In a case 444 mm wide, 745 from underside to ceiling and 161.5 deep, one wall parts cabinet air, in front and above, from outdoor air and earths the panels; 2,000 are needed a year. From mid-width, front and underside (x, y, z), the cabinet fan needs y 0 to 87, the compressor y 4.5 to 133.5 below z 204, and the cover's seal a land at z 223 to 234. The wall carries the fan on bolts 199 x 44 apart round (-86.5, 624.5), the condenser on 362 x 318 round (17, 557), the evaporator at x -143 and 177, z 425 and 441, an electrical box at x 83 and 176, z 713, and x 121 and 155, z 474, M12 glands at y 74, x -30, 0 and 176, and a tray draining at x -46, y 29 and 51; tubes of 2.5 and 8 mm enter from the left to (-189, 21) and (-209, 39). The wall also carries M12 glands at x -190, z 435 and 555, an air probe at x 48, z 620, pipe brackets at x -167.5, z 319 and 341, and x -195.3, z 469 and 491, and a stiffening channel riveted up its back at x 17, z 235 to 733.

A flat wall can't work: 87 mm for the fan, 1 mm of sheet and 129 mm for the compressor make 217 mm, and the case has 161.5. The fan sits high and the compressor low, so I fold the wall into an L. Its upright face stands at y 87, and its shelf, at z 223, passes over the compressor.

The shelf's front edge turns up 11 mm as a land for the cover's seal. Tabs 19 mm long at sides and top are riveted to the case.

Two slots, 6.5 and 12 mm wide, run from the left edge of the shelf to the tubes. The tubes can thus come in from the side instead of being threaded through. A foam pad 10 mm thick then shuts the slots round the tubes, and silicone shuts the wall's seams and bend reliefs. The glands have 12.2 mm holes and the tray's spigots 14.5 mm.

I use 1 mm galvanised steel DX51D. Laser cutting suits more than 50 holes of many sizes, most of them for pressed-in studs, nuts and rivets. The sheet stays unpainted, so that it carries earth from the box to the panels.

CAD program (FreeCAD, mm):

```python
"""Partition. x = 0 is mid-width; the case's front lies at y = 3 and its underside at z = 20."""

import math
import FreeCAD as App
import Part
from FreeCAD import Vector

T = 1  # panels; every inside bend radius is one thickness
RELIEF = 1  # at the ends of bends
SEAM = 0.5  # between neighbouring edges
TAB = 19  # riveted or bolted flange, over the outside
TAB_HOLE = 11  # its holes, from the outside of the bend
M5_CLEAR = 5.5
CLINCH_M4 = 5.4
STUD_D = 4
BARE_RIVET_HOLE = 3.4
CASE_W, CASE_H = 446, 746
FLANGE = 20  # both legs of the mounting angles
SIDE = CASE_W / 2
INNER = SIDE - T
BOTTOM = FLANGE
TOP = BOTTOM + CASE_H
FRONT = 3  # the case's front lips, behind the cover and its gasket
BACK = 164.5
LIP = 15
OPENING = SIDE - LIP
WALL_Y = 90  # the partition's cabinet-side face
SHELF_Z = 243  # top of its shelf
SHELF_LIP_Z = 254
SHELF_TAB_Y = (59, 86)
PARTITION_RIVETS_Z = (275, 425, 575, 725)
CROSS_RIVETS_X = (-150, 0, 150)
CHANNEL_RIVETS_Z = (255, 325, 400, 480, 545, 605, 685, 753)
LEFT_BOND_Z, RIGHT_BOND_Z, TOP_BOND_X = 690, 350, 75  # studs that earth the riveted panels
INNER_FAN_AT = (-86.5, 644.5)
BRACKET_FOOT = 18
BRACKET_EDGE = 7.5
BRACKET_PITCH = 44
INNER_BRACKET_SPAN = 178  # between the legs
TUBE_PITCH = 21
ROW_PITCH = TUBE_PITCH * math.sin(math.radians(60))
COIL_X, COIL_L = -153, 340
COIL_MID = COIL_X + COIL_L / 2
BAFFLE_FITTED = 7
BAFFLE_LAYERS = 2
EVAPORATOR_Y = T + BAFFLE_LAYERS * BAFFLE_FITTED
CONDENSER_Z = 430
CONDENSER_TUBES = 14
CONDENSER_H = CONDENSER_TUBES * TUBE_PITCH
EVAPORATOR_SCREWS_Z = (445, 461)
PLATE_EAR, PLATE_EDGE = 20, 8
LINE_D = 6.35
SUCTION_D = 8
DISCHARGE_X = -211
SUCTION_X = -209
DRIER_X = -190
DRIER_D = 20
CAPILLARY_D = 2.5
CAPILLARY_X = -189
BAND_T = 0.5
LINER_T = 1
DRIER_CLIP_Z = 350
RISER_CLIP_Z = 500
PIPE_BRACKET_PITCH = 22
DRAIN_AT, OVERFLOW_AT = (-46, 32), (-46, 54)  # in the shelf
SHELF_DRAIN_D = 14.5
BOX_STUDS = [(83, 733), (176, 733), (121, 494), (155, 494)]
GLAND_HOLE = 12.2
GLANDS_X, GLAND_Y = (0, 176, -30), 77  # compressor, outer fan and heater; their caps hang in the compressor's bay, open to a spanner
SENSOR_GLAND_X, SENSOR_GLANDS_Z = -190, (455, 575)  # condenser probe and pressure switch
AIR_PROBE_AT = (48, 640)
LEFT, RIGHT = Vector(-1, 0, 0), Vector(1, 0, 0)
FORE, AFT = Vector(0, -1, 0), Vector(0, 1, 0)
DOWN, UP = Vector(0, 0, -1), Vector(0, 0, 1)


def at(x, y, z, way=UP):
    """A place and the way it points."""
    return Vector(x, y, z), way


def corners(centre, wide, high):
    return [(centre[0] + i * wide / 2, centre[1] + k * high / 2) for i in (-1, 1) for k in (-1, 1)]


def bracket_holes(centre, span):
    return corners(centre, span + 2 * (BRACKET_FOOT - BRACKET_EDGE), BRACKET_PITCH)


def on_sides(points):
    return [at(way.x * SIDE, y, z, way) for way in (LEFT, RIGHT) for y, z in points]


SHELF_PIPES = [
    (CAPILLARY_X, EVAPORATOR_Y + 0.5 * ROW_PITCH, CAPILLARY_D),
    (SUCTION_X, EVAPORATOR_Y + 1.5 * ROW_PITCH, SUCTION_D),
]
SHELF_GLANDS = [at(x, GLAND_Y, SHELF_Z - T, DOWN) for x in GLANDS_X]
PARTITION_GLANDS = SHELF_GLANDS + [at(SENSOR_GLAND_X, WALL_Y, z, FORE) for z in SENSOR_GLANDS_Z]
DRAINS = [at(x, y, SHELF_Z) for x, y in (DRAIN_AT, OVERFLOW_AT)]
CLINCH_NUTS = [
    at(x, WALL_Y + T, z, AFT)
    for x in (COIL_X - T + TAB_HOLE, COIL_X + COIL_L + T - TAB_HOLE)
    for z in EVAPORATOR_SCREWS_Z
]
CONDENSER_STUDS = corners((COIL_MID, CONDENSER_Z + CONDENSER_H / 2), COIL_L + 2 * TAB_HOLE, CONDENSER_H + 2 * (PLATE_EAR - PLATE_EDGE))
INNER_BRACKET_STUDS = bracket_holes(INNER_FAN_AT, INNER_BRACKET_SPAN)
PIPE_BRACKET_STUDS = [
    at(x + d / 2 + LINER_T + BAND_T + TAB_HOLE, WALL_Y, z + side * PIPE_BRACKET_PITCH / 2, AFT)
    for x, d, z in ((DRIER_X, DRIER_D, DRIER_CLIP_Z), (DISCHARGE_X, LINE_D, RISER_CLIP_Z))
    for side in (-1, 1)
]
BONDS = [
    at(-SIDE, WALL_Y + TAB_HOLE, LEFT_BOND_Z, RIGHT),
    at(SIDE, WALL_Y + TAB_HOLE, RIGHT_BOND_Z, LEFT),
    at(TOP_BOND_X, WALL_Y + TAB_HOLE, TOP, DOWN),
]
STUDS = (
    [at(x, WALL_Y + T, z, FORE) for x, z in INNER_BRACKET_STUDS + BOX_STUDS + [AIR_PROBE_AT]]
    + [at(x, WALL_Y, z, AFT) for x, z in CONDENSER_STUDS]
    + PIPE_BRACKET_STUDS
)
RIVETS = {
    "top": [at(x, WALL_Y + TAB_HOLE, TOP) for x in CROSS_RIVETS_X],
    "partition": on_sides([(WALL_Y + TAB_HOLE, z) for z in PARTITION_RIVETS_Z] + [(sum(SHELF_TAB_Y) / 2, SHELF_Z - TAB_HOLE)]),
    "channel": [at(COIL_MID, WALL_Y, z, FORE) for z in CHANNEL_RIVETS_Z],
}


def fold(points, across, t=T):
    """A strip folded squarely along these corners of one of its faces, with the metal on the left as across points at the viewer."""
    path = [Vector(*p) for p in points]
    normal = Vector(across).normalize()
    ways = [(b - a).normalize() for a, b in zip(path, path[1:])]
    lefts = [normal.cross(way) for way in ways]
    other = [p + (a + b) * (t / (1 + a.dot(b))) for p, a, b in zip(path, lefts[:1] + lefts, lefts + lefts[-1:])]
    bends = [2 * t if a.cross(b).dot(normal) > 0 else t for a, b in zip(ways, ways[1:])]
    radii = [0] + bends + [0]
    other_radii = [0] + [3 * t - r for r in bends] + [0]
    outline = list(zip(path + other[::-1], radii + other_radii[::-1]))

    edges = []
    last = outline[-1][0]
    for k, (p, r) in enumerate(outline):
        u = (outline[k - 1][0] - p).normalize()
        v = (outline[(k + 1) % len(outline)][0] - p).normalize()
        start, end = p + u * r, p + v * r
        edges.append(Part.LineSegment(last, start).toShape())
        if r:
            middle = p + (u + v) * (r * (1 - math.sqrt(0.5)))
            edges.append(Part.Arc(start, middle, end).toShape())
        last = end
    return Part.Face(Part.Wire(edges)).extrude(across)


def block(xs, ys, zs):
    """A box between these limits."""
    size = [abs(b - a) for a, b in (xs, ys, zs)]
    return Part.makeBox(*size, Vector(min(xs), min(ys), min(zs)))


def notch_sides(shape, x, ys, zs):
    """Cuts away what lies further out than x, left and right."""
    return shape.cut([block((side * x, side * (SIDE + TAB)), ys, zs) for side in (-1, 1)])


def pierce(shape, places, d, reach=5):
    return shape.cut([Part.makeCylinder(d / 2, 2 * reach, p - way * reach, way) for p, way in places])


def side_tabs(y, low, high):
    """Tabs folded back from an upright sheet whose front lies at y."""
    return fold(
        [(-INNER, y + TAB, low), (-INNER, y, low), (INNER, y, low), (INNER, y + TAB, low)],
        Vector(0, 0, high - low),
    )


TAB_ROOT = INNER - 2 * T - SEAM

under, rear, tabs_from = SHELF_Z - T, WALL_Y + T, SHELF_Z + 8
profile = [(FRONT, SHELF_LIP_Z), (FRONT, under), (rear, under), (rear, TOP - 2 * T), (WALL_Y + TAB, TOP - 2 * T)]
partition = fold([(-INNER, y, z) for y, z in profile], Vector(2 * INNER, 0, 0))
partition = notch_sides(partition, OPENING - SEAM, (0, FRONT + 2 * T + RELIEF), (under, SHELF_LIP_Z))
partition = notch_sides(partition, TAB_ROOT, (WALL_Y, BACK), (tabs_from - RELIEF, TOP))
partition = notch_sides(partition, TAB_ROOT, (SHELF_TAB_Y[0] - RELIEF, SHELF_TAB_Y[1] + RELIEF), (under, SHELF_Z))
partition = partition.fuse(side_tabs(WALL_Y, tabs_from, TOP - TAB - SEAM)).removeSplitter()
shelf_tabs = fold(
    [(x, SHELF_TAB_Y[1], z) for x, z in ((INNER, SHELF_Z - TAB), (INNER, SHELF_Z), (-INNER, SHELF_Z), (-INNER, SHELF_Z - TAB))],
    Vector(0, SHELF_TAB_Y[0] - SHELF_TAB_Y[1], 0),
)
partition = partition.fuse(shelf_tabs).removeSplitter()

# the capillary and the suction line come in from the side
for x, y, d in SHELF_PIPES:
    r = (d + 4) / 2
    a, b = Vector(-SIDE, y - r, under), Vector(x, y - r, under)
    c, e = Vector(x, y + r, under), Vector(-SIDE, y + r, under)
    slot = Part.Wire([
        Part.LineSegment(a, b).toShape(),
        Part.Arc(b, Vector(x + r, y, under), c).toShape(),
        Part.LineSegment(c, e).toShape(),
        Part.LineSegment(e, a).toShape(),
    ])
    partition = partition.cut(Part.Face(slot).extrude(Vector(0, 0, T)))

partition = pierce(partition, RIVETS["partition"] + RIVETS["top"] + RIVETS["channel"], BARE_RIVET_HOLE, 3)
partition = pierce(partition, BONDS, M5_CLEAR)
partition = pierce(partition, CLINCH_NUTS, CLINCH_M4)
partition = pierce(partition, STUDS, STUD_D)
partition = pierce(partition, PARTITION_GLANDS, GLAND_HOLE)
partition = pierce(partition, DRAINS, SHELF_DRAIN_D)

result = partition.removeSplitter()
Part.show(result)
```
